A drone's aluminium cross spar needs a smooth fairing on its left half, from the pod's side to the T where two arms plug in. The spar carries all flight loads; the fairing takes only air and handling.

Datum: aircraft centre, on the spar's axis; x outboard, y aft, z up.

- Spar: 38.1 × 12.7, ending at x = 235.
- Pod side: a flat wall at x = 63, which slides past vertically.
- At x = 247.5 a 20.64 tube lies across the spar, 20 in diameter forward of the spar's axis. It is held by a metal block 22 high and 25.4 wide with 10.5 corner radii, which is on the spar before the fairing; the tube follows after.
- Arms 23.8 across meet the T 29 each side of the spar's axis.
- A 12 mm push button at x = 213 stands on the spar, its bezel 12 above the axis.
- Screw heads need 6.4 holes: outboard on the tube's axis, and below at (229.5, 12).
- Temperature −20 to 70 °C, assembled at 20 °C. 120 a year.

A hollow, flaring shape with a T at its end would need a costly mould with cores, so it is sintered in PA12 and slides on from the tip.

Nylon grows more than aluminium, by about 85 × 10⁻⁶ per kelvin. Over the 151 mm from root to tip and 50 K, that is 0.64 mm. The fairing must therefore be fixed at one end only. Its tip, beyond x = 215, is solid beside the block's passage and fits the spar's edges and the block with 0.15 mm for epoxy. Inboard of that the gap is 0.5 mm, for elastic glue that shears as the nylon moves.

Between the ends the skin is 1 mm thick, with 3 mm ribs at x = 110, 145 and 180 that bear on the spar's edges through this glue. A passage 25.7 mm wide and 22.3 mm high runs from the root to the T, so that the fairing slides over the block; above it the skin is only 0.85 mm. The chord flares from 52 mm at x = 90 toward the pod and ends square at 64.2, with a root wall of 1.8 mm. This gap of 1.2 mm lets the pod's side slide past, hot or cold: at 70 °C the root has grown 0.64 mm toward the pod, which leaves 0.56 mm for the pod's own growth. A gap of 0.4 mm would close at about 50 °C, and at 70 °C the fairing would be 0.24 mm too long. The T narrows to the arms' 23.8 mm, so that the joint runs flush.

The model, in CadQuery:

```python
"""Left beam."""

import cadquery as cq

MOTOR_XY = 247.5
SIDES = (1, -1)
HEAD_ROOM = 6.4
BOND = 0.15  # glue line round sintered and formed faces
RIM = (0, 63, -145.5, -45, 60, 234, 0.6)
SPAR_W = 38.1
SPAR_H = 12.7
SPAR_END = 235
BEAM_TOP = 12
BEAM_FLARE = [(57, 106, -16, BEAM_TOP, 8), (65, 80, -16, BEAM_TOP, 8), (73, 63, -15.7, BEAM_TOP, 8),
              (81, 55, -15.3, BEAM_TOP, 8), (90, 52, -15, BEAM_TOP, 8)]
BEAM_TIP = (MOTOR_XY, 41, -BEAM_TOP, BEAM_TOP, 8)
BEAM_WALL, FLARE_WALL = 1, 0.1  # the flare's wall is wider in plan by this share of its spread
ROOT_X = RIM[1] + 1.2  # the beam ends square, so that the belly slides past it; the nylon grows 0.64 into this gap at 70 °C
BEAM_HOLLOW, BEAM_RIBS, RIB_T = (66, 215), (110, 145, 180), 3  # the solid tip is bonded on the spar's edges with epoxy
ELASTIC_BOND = 0.5  # root wall and ribs lie on elastic glue, so that the nylon can grow and shrink along the spar
TEE_D, TEE_HALF, TEE_BLEND, SEAM = 24.6, 29, 3, 0.3
BUTTON_X, BUTTON_Z = 213, BEAM_TOP  # arming button on one tip, status lamp on the other
BUTTON_D = 12
TENON_SCREW = (-18, 12)
EYE_W = 25.4
EYE_H = 22
EYE_R = 10.5
SPIGOT_D = 20.637
JOINT_D = 20
ARM_D = 23.812


def rounded_section(x, width, low, high, radius, inset=0):
    section = (
        cq.Workplane("YZ", origin=(x, 0, (low + high) / 2))
        .rect(width - 2 * inset, high - low - 2 * inset)
        .val()
    )
    return section.fillet2D(radius - inset, section.Vertices())


TENON_SCREWS = [(side * (MOTOR_XY + TENON_SCREW[0]), side * TENON_SCREW[1]) for side in SIDES]


def eye_block(grow=0):
    """The room for the tee block's head, from the middle of the spar to the rounded end."""
    return (
        cq.Workplane("XY")
        .box(MOTOR_XY + EYE_H / 2 + grow, EYE_W + 2 * grow, EYE_H + 2 * grow, centered=(False, True, True))
        .edges("|Y and >X")
        .fillet(EYE_R + grow)
    )


hole_d = BUTTON_D


def skin(rows, inset=0):
    return cq.Workplane(obj=cq.Solid.makeLoft([rounded_section(*row, inset) for row in rows]))


taper = [BEAM_FLARE[-1], BEAM_TIP]

room = (
    skin([(x, chord - FLARE_WALL * (chord - taper[0][1]), *rest) for x, chord, *rest in BEAM_FLARE], BEAM_WALL)
    .union(skin(taper, BEAM_WALL))
    .intersect(
        cq.Workplane("XY", origin=(BEAM_HOLLOW[0], 0, 0))
        .box(BEAM_HOLLOW[1] - BEAM_HOLLOW[0], 200, 100, centered=(False, True, True))
    )
    .cut(cq.Workplane("XY").pushPoints([(x, 0) for x in BEAM_RIBS]).box(RIB_T, 60, 40))
)

end = [(TEE_D / 2, TEE_HALF - 3), (ARM_D / 2, TEE_HALF - SEAM), (ARM_D / 2 - SEAM, TEE_HALF), (0, TEE_HALF)]
tee = (
    cq.Workplane("XY", origin=(MOTOR_XY, 0, 0))
    .polyline([(r, -y) for r, y in reversed(end)] + end)
    .close()
    .revolve(360, (0, 0, 0), (0, 1, 0))
)

# the blend runs round the beam where it enters the tee
part = (
    skin(taper)
    .union(tee)
    .edges(cq.selectors.BoxSelector((MOTOR_XY - TEE_D / 2 - 1, -23, -14), (MOTOR_XY - 1, 23, 14)))
    .fillet(TEE_BLEND)
    .union(skin(BEAM_FLARE))
)

part = (
    part
    .cut(cq.Workplane("XZ", origin=(MOTOR_XY, 0, 0)).circle(JOINT_D / 2 + BOND).extrude(TEE_HALF, both=True))
    .cut(cq.Workplane("XZ", origin=(MOTOR_XY, 0, 0)).circle(SPIGOT_D / 2 + BOND).extrude(-TEE_HALF))
    .cut(room)
    .cut(eye_block(BOND))
    .cut(cq.Workplane("XY").box(2 * (SPAR_END + BOND), SPAR_W + 2 * BOND, SPAR_H + 2 * BOND))
    .cut(cq.Workplane("XY").box(2 * BEAM_HOLLOW[1], SPAR_W + 2 * ELASTIC_BOND, SPAR_H + 2 * ELASTIC_BOND))
    .cut(cq.Workplane("YZ", origin=(MOTOR_XY, 0, 0)).circle(HEAD_ROOM / 2).extrude(TEE_D))
    .cut(cq.Workplane("XY", origin=(*TENON_SCREWS[0], 0)).circle(HEAD_ROOM / 2).extrude(-TEE_D))
    .cut(cq.Workplane("XY").box(ROOT_X, 200, 100, centered=(False, True, True)))
    .cut(cq.Workplane("XY", origin=(BUTTON_X, 0, BUTTON_Z)).circle(hole_d / 2 + BOND).extrude(5, both=True))
)

result = part
```
